This is the middle post of a steering handle, the only part of the handle that the machine holds.

- Top and bottom: it meets round horizontal rails, 25 mm in diameter, whose axes lie 210 mm above and below the post's centre. Each rail is two halves that come in from the sides and butt at the post's middle; there they are welded to each other and to the post. These joints are permanent.
- Two clamps for 25 mm tube grip it, each 30 mm long, at 44 mm and 100 mm below the centre.
- The operator may push or pull the upper rail with 300 N.
- Hands touch it, so gaps and edges at the joints must be easy to close.
- 150 a year.

The clamps fix the outside at 25 mm, so the wall has to carry the load. From the top of the upper clamp to the upper rail is 239 mm. A 300 N push there gives 71,700 N mm, and a 2 mm wall has a section modulus of 770 mm³: 93 MPa, which suits S235.

It is a length of tube, sawn to 408 mm. Each end is notched with a 25.2 mm round cut centred on the rail's axis, so the post wraps round the rail with 0.1 mm to spare. Only at the two sides, where the sawn end stops 6 mm short of the rail's axis, does the gap open, to 1.4 mm at the outside; the weld fills it. A flat-sawn end would touch along one line and leave wide gaps at the sides to fill. With the notch, a thin weld closes the joint all round and leaves little to dress where hands go.

The model, in build123d:

```python
"""Handle bar. The post lies along x, with its top at +x and its centre at the origin; the rails run along z."""

from functools import cache
from build123d import *

WELD_GAP = 0.2
HANDLE_H = 420
HANDLE_D = 25
HANDLE_WALL = 2
CUT = Mode.SUBTRACT
HANDLE_BAR_START = 6  # from each rail's axis to the post's sawn end


@cache
def make_handle_bar():
    with BuildPart() as bar:
        with BuildSketch(Plane.YZ):
            Circle(HANDLE_D / 2)
            Circle(HANDLE_D / 2 - HANDLE_WALL, mode=CUT)
        extrude(amount=HANDLE_H / 2 - HANDLE_BAR_START, both=True)
        with Locations((-HANDLE_H / 2, 0), (HANDLE_H / 2, 0)):
            Hole(HANDLE_D / 2 + WELD_GAP / 2)
    return bar.part


result = make_handle_bar()
```
